Three spacers hold the magnet pot of a spring-applied brake off its friction plate, and between them they set the air gap. Counting from the plate's rear face, the stack is a lined disc of 5.04 mm, a 6 mm steel armature and a 0.2 mm gap, and then comes the pot. The plate is 3 mm thick with 8.3 mm holes; in front of it the housing, and at the other end the pot, have reamed 8 mm holes 3 mm deep, and an M5 screw runs through everything. The armature slides along the spacers in notches 12.3 mm wide and puts 100 N sideways on each. The pot's coil gives off 22 W, which should leave through the spacers, and they must not carry magnetic flux past the gap. Yearly number: 1,800.

Heat and flux choose the material. Steel would lead flux from the pot round the 0.2 mm gap into the armature. Brass does not, and it conducts heat better: three bodies of 89 mm² and 11.24 mm length pass about 2.7 W/K, so 22 W costs some 8 K. C360 also turns cleanly.

The body is 12 mm across, which leaves the armature 0.3 mm of play in its notches. Its length is the stack's sum, 5.04 + 6 + 0.2 = 11.24 mm, so the gap needs no adjusting screws.

Pilots of 7.96 mm at both ends centre the pot on the housing. The front one is 5.5 mm long, to pass through the plate and 2.5 mm into the housing; the rear one is 2.5 mm. Neither reaches the bottom of its hole. The 5.5 mm bore clears the screw. The spacer is turned complete in one chucking, so both shoulders are square to the pilots.

The model, in FreeCAD:

```python
"""Brake spacer. Sets the brake's gap and leads the coil's heat away; its ends centre the pot on the housing."""

import FreeCAD as App
import Part
from FreeCAD import Vector

PLAY = 0.04
BRAKE_PLATE_T = 3
ARMATURE_T = 6
BRAKE_GAP = 0.2
LINING_T = 1
BRAKE_DISC_T = 3.04
SPACER_D, SPACER_PILOT_D, SPACER_PILOT_H, SPACER_EDGE = 12, 8, 2.5, 0.3
SPACER_L = BRAKE_DISC_T + 2 * LINING_T + ARMATURE_T + BRAKE_GAP
CLEARANCE = {3: 3.4, 4: 4.5, 5: 5.5, 8: 9}


def section(*corners):
    """Half section of a round piece, through corners (radius, z)."""
    points = [Vector(radius, 0, z) for radius, z in corners]
    return Part.Face(Part.makePolygon(points + points[:1]))


bore, pilot, body, c = CLEARANCE[5] / 2, (SPACER_PILOT_D - PLAY) / 2, SPACER_D / 2, SPACER_EDGE
low, high = -BRAKE_PLATE_T - SPACER_PILOT_H, SPACER_L + SPACER_PILOT_H
spacer = section((bore, low), (pilot - c, low), (pilot, low + c), (pilot, 0), (body, 0), (body, SPACER_L), (pilot, SPACER_L), (pilot, high - c), (pilot - c, high), (bore, high)).revolve(Vector(0, 0, 0), Vector(0, 0, 1), 360)

result = spacer
Part.show(result)
```
